The motor driver of a small robot car has an upright power chip that gives off 1.5 W in steady driving and about 3.3 W with all motors stalled, in still room air. Its metal back is 20 mm wide and reaches 22 mm above the circuit board, with a 3.75 mm hole at 19.2 mm; the tab is 1.6 mm thick there and the whole chip 4.6 mm. An M3 x 5 screw enters from the chip's front. Behind the chip's back, 13 mm is free, and 15 mm to either side of its middle. Cool it cheaply, 10,000 times a year.

Still air has to rise past the fins, so they stand upright. That makes the section constant with height: an extrusion in aluminium 6063-T6, sawn to 24.5 mm, then drilled, tapped and anodised black, which helps it radiate.

The base is 23 mm wide and 3.5 mm thick. The screw has 5 − 1.6 = 3.4 mm left after the tab, so it fills the thread without coming through. Six fins, 1.25 mm thick, stand 7 mm off the base, at least 2.8 mm apart. The outer two run 5.5 mm forward as cheeks, 20.5 mm apart, which keep the chip square while the screw is tightened.

About 3,100 mm² meets the air. At 10 W/m²K that is 32 K/W: some 50 K above the room in steady driving, too hot to touch but safe for the chip. Without a warning, someone changing the cells could touch bare metal at some 70 °C in a room at 20 °C. So the circuit board's designer is asked to print a hot-surface sign, 8 mm high and some 9 mm wide, in the 10 mm between the sink's side and the board's edge, and the manual's writer to add a line that the sink must cool before anyone reaches in to change the cells. Neither is there yet, and both are needed before the sink is made. A lasting stall would bring over 100 K. The car has no sensor that shows one, and a time limit on each run would cut steady driving short, yet let the next stall begin at once. So a thermistor has to be glued to the top end of the base and wired, with its resistor, to a free analogue input of the car's controller, and the program has to stop the motors at 90 °C until the sink is below 80 °C. The model still lacks the thermistor, its wiring and this stop. Steady driving stays under that in a room of up to 35 °C: 35 + 50 = 85 °C. In a stall the chip is 3.3 W × 3 K/W = 10 K hotter inside, some 100 °C, where 130 °C is allowed. Both rises and the stop need testing.

CAD program (CadQuery, mm):

```python
"""Heat sink."""

import cadquery as cq

SIDES = (1, -1)
M3 = 3
CHIP_HOLE_Z = 19.2
SINK_W, SINK_H, SINK_BASE, SINK_CHEEK, SINK_FIN_L, SINK_FIN_T, SINK_FINS_X = 23, 24.5, 3.5, 5.5, 7, 1.25, (2.6, 6.75)

# The chip bears on y = 0, between two cheeks.
sink = (
    cq.Workplane("XY")
    .rect(SINK_W, SINK_BASE, centered=(True, False))
    .extrude(SINK_H)
    .pushPoints([(s * x, 0) for x in SINK_FINS_X for s in SIDES])
    .rect(SINK_FIN_T, SINK_BASE + SINK_FIN_L, centered=(True, False))
    .extrude(SINK_H)
    .pushPoints([(s * (SINK_W - SINK_FIN_T) / 2, -SINK_CHEEK) for s in SIDES])
    .rect(SINK_FIN_T, SINK_CHEEK + SINK_BASE + SINK_FIN_L, centered=(True, False))
    .extrude(SINK_H)
    .edges("|Z")
    .filter(lambda e: abs(e.Center().y) > 0.01)
    .fillet(0.4)
)

hole = cq.Workplane("XZ", origin=(0, 0, CHIP_HOLE_Z)).circle(M3 / 2).extrude(-SINK_BASE)
sink = sink.cut(hole)  # M3, tapped through

result = sink
```
